Behind the faceplate of a robot's zoom camera, a stepped glass window lies in a recess on an O-ring. This part holds it there from inside.

Positions are from the window's axis.

- The glass is 61.6 mm in diameter at the back, and its rear face is flush with the faceplate's when the O-ring is squeezed as it should be.
- The faceplate has four M3 threads, 5 mm deep, on a 69 mm circle at 45°.
- The view through the front of the window is 54 mm wide. The lens, 46 mm in diameter, ends 3 mm behind the faceplate.
- A lamp heat sink begins 39.5 mm above the axis, and a wiper motor 40 mm below it.
- Load: the O-ring's push and 1 N from a wiper outside.
- Infrared lamps shine close by, from a board 5 mm behind the faceplate; stray light must not reach the lens.
- 200 a year.

Glass and faceplate are flush at the back, so a flat ring screwed down until it touches the faceplate also sets the O-ring's squeeze. Nothing needs adjusting, and the glass cannot be overtightened.

The ring is 2 mm thick, which leaves 1 mm to the plane of the lens. It is cut by laser from 6061-T6 and painted all over in matt black with carbon pigment, which is dark to infrared too. Black anodising would darken it to the eye, but the usual black dye reflects much of the lamps' near infrared. The coat is thin and even, so that the ring still lies flat on glass and faceplate.

The ring alone does not keep stray light out: light from the lamps' board can pass through the 1 mm between ring and lens. The camera's designer is therefore asked for a black EPDM sponge strip, 6 mm thick and 10 mm wide, stuck round the lens so that it stands 2 mm past the lens's end. The ring then squeezes it by 1 mm. At 58 mm outside, it laps 3 mm over the ring and stays clear of the screws' heads.

The bore is 52 mm. It laps 4.8 mm over the edge of the glass all round and still passes the 46 mm lens with 3 mm to spare at each side. The outside diameter is 77 mm: this leaves 4 mm from each screw's centre to the edge, and 1 mm to the heat sink, the nearest neighbour. Four 3.4 mm holes take the M3 screws.

The model, in CadQuery:

```python
"""Window retainer."""

import cadquery as cq

CLEAR = {3: 3.4, 4: 4.5, 5: 5.5, 6: 6.6, 8: 9.0}  # ISO 273 medium
WINDOW_R = 27
RETAINER_BOLT_R = 34.5
RETAINER_T = 2  # leaves 1 to the lens, which a sponge strip round the lens must close

# painted matt black with carbon pigment, which is dark to infrared too
ring = (
    cq.Workplane("XY")
    .circle(RETAINER_BOLT_R + 4)
    .circle(WINDOW_R - 1)
    .extrude(RETAINER_T)
    .cut(
        cq.Workplane("XY")
        .polarArray(RETAINER_BOLT_R, 45, 360, 4)
        .circle(CLEAR[3] / 2)
        .extrude(RETAINER_T)
    )
)

result = ring
```
